Two keys on top of a toy robot's controller: one switches it on, the other stops it. The stop must work every time.

Datum: the top face of the case wall, midway between the keys, z up. Two side-push switches lie below the wall at x = ±5.5 mm. Their stems, 2 × 1.2 mm, end at z = -3.5, need 1.6 N and move 0.2 mm. Above each, the wall has a passage 4 mm wide. A cap covers the wall, with its underside at z = 1.6 and its top at z = 3.0, and has 7.4 mm holes over the switches. Between wall and cap there is room for 22 × 12 mm.

The stems' height may vary by a tenth or two. Crumbs and sticky fingers are certain. One for each robot, 30,000 a year.

With 0.2 mm of switch travel and as much error in height, a rigid key would either miss the switch or hold it down. A soft pad takes up the error, and one sheet under both holes keeps crumbs off the switches. Silicone at 60 Shore A, pressed in one piece, does both jobs.

The sheet is 21.6 × 11 mm and 0.9 mm thick, lying on the wall with 0.2 mm to spare at each end. Each key is 7 mm across and 4.2 mm high, so it stands 1.2 mm above the cap with 0.2 mm of gap round it. It rises from the sheet on a conical web about 0.3 mm thick, which folds when pressed. The hollow beneath is 9 mm across at its foot and 1.2 mm high, and leaves a rim of 0.8 mm at the sheet's ends and 1 mm along its sides. The sheet is wider than the cap's hole, and a rounded edge 1.2 mm high gives fingers little hold, so a key is not pulled out.

Under each key a 3 mm plunger reaches down to z = -3.45. That leaves 0.05 mm to the stem, so there is no preload. But silicone of 60 Shore A has a modulus of only about 3.6 MPa, and the plunger, 4.65 mm long, shortens by 0.3 mm under the switch's 1.6 N. With the switch's own 0.2 mm, a key moves about 0.55 mm before it works, or 0.75 mm where a stem lies 0.2 mm low; the hollow allows 1.2 mm. The top edges are rounded by 1 mm.

The web has to be thin. At 0.8 mm, and hardly longer than that, it would be too stout to fold: it would give only about 0.1 mm per newton, so a key would need roughly 7 N, and 9 N over a low stem: too much for a stop that must work every time. At 0.31 mm it bends like a strip 25 mm long, the way round the cone, and 1.1 mm across. Held from narrowing, the silicone counts as 4.8 MPa, so the web resists with 4.8 × 25 × (0.31 / 1.1)³ = 2.7 N per mm: 1.5 N over 0.55 mm and 2 N over 0.75 mm. With the switch's 1.6 N that makes 3.1 and 3.6 N. On the way down the cone's own thrust adds less than 1 N, which fades as it flattens, so a key needs 3 to 4 N.

The model, in CadQuery:

```python
"""Key pad. Two keys, each raised on a thin conical web that folds."""

import math
import cadquery as cq

DRAFT = 0.7
KEYS = -5.5, 5.5  # power and run; stop
KEY = 7, 4.2
KEY_PAD = 21.6, 11, 0.9
KEY_WEB = 4.5, 1.2, 0.3  # radius and height of the hollow under a key, and depth of the web over it
PLUNGER = 3, 3.45  # all but touches its switch; the soft web takes up any error


def slope(height, degrees=DRAFT):
    return height * math.tan(math.radians(degrees))


def turned(*points):
    """A body of revolution about Z through (radius, z) points."""
    return cq.Workplane("XZ").polyline(points).close().revolve(360, (0, 0, 0), (0, 1, 0))


def cone(d, root, tip):
    """A drafted round, d across at z = root and narrower toward z = tip."""
    return turned((0, root), (d / 2, root), (d / 2 - slope(abs(tip - root)), tip), (0, tip))


radius, lift, web = KEY_WEB
key, thick = KEY[0] / 2, KEY_PAD[2]

raised = turned((0, thick), (radius + 0.1, thick), (key, lift + web), (key - 0.05, KEY[1]), (0, KEY[1]))
hollow = turned((0, 0), (radius, 0), (radius, thick - web), (key - 0.1, lift), (0, lift))  # its slope follows the web's top
plunger = cone(PLUNGER[0], lift, -PLUNGER[1])

pad = cq.Workplane("XY").box(*KEY_PAD, centered=(True, True, False)).edges("|Z").fillet(2)
for x in KEYS:
    pad = (
        pad.union(raised.translate((x, 0, 0)))
        .cut(hollow.translate((x, 0, 0)))
        .union(plunger.translate((x, 0, 0)))
    )
pad = pad.faces(">Z").edges().fillet(1)

result = pad
```
